The swing stop of a robot has a steel slider that runs in grease inside a pocket and knocks against its ends. Something at each end should quieten that knock. The pocket is 44.6 mm wide and 20.5 high, with corners of 7 mm radius between end and side walls. The slider's foot, 44 x 20 mm, should first touch when it is 10 mm from the end wall. After 2 mm more another face stops it hard, so no crash load arrives here. There are two ends per robot and 300 robots a year.

Only noise has to be dealt with, so a plain rubber block is enough. NBR stands the grease. It is cut from 10 mm sheet, which needs no mould for 600 pieces a year.

The thickness puts first contact where it is wanted, and the 2 mm of travel left squeezes the block by a fifth.

The outline is 30 x 19 mm. Between the pocket's 7 mm corners the end wall is flat for 44.6 - 14 = 30.6 mm, so a 30 mm block lies flat against it and can be glued. The free space at the sides, and 0.75 mm above and below, lets the rubber bulge when squeezed. The corners have a 2 mm radius.

CAD program (CadQuery, mm):

```python
"""Stop cushion."""

import cadquery as cq

BAR_CORNER = 2
STOP_CUSHION = (10, 30, 19)

thick, length, width = STOP_CUSHION

result = (
    cq.Workplane("XY")
    .box(length, width, thick, centered=(True, True, False))
    .edges("|Z")
    .fillet(BAR_CORNER)
)
```
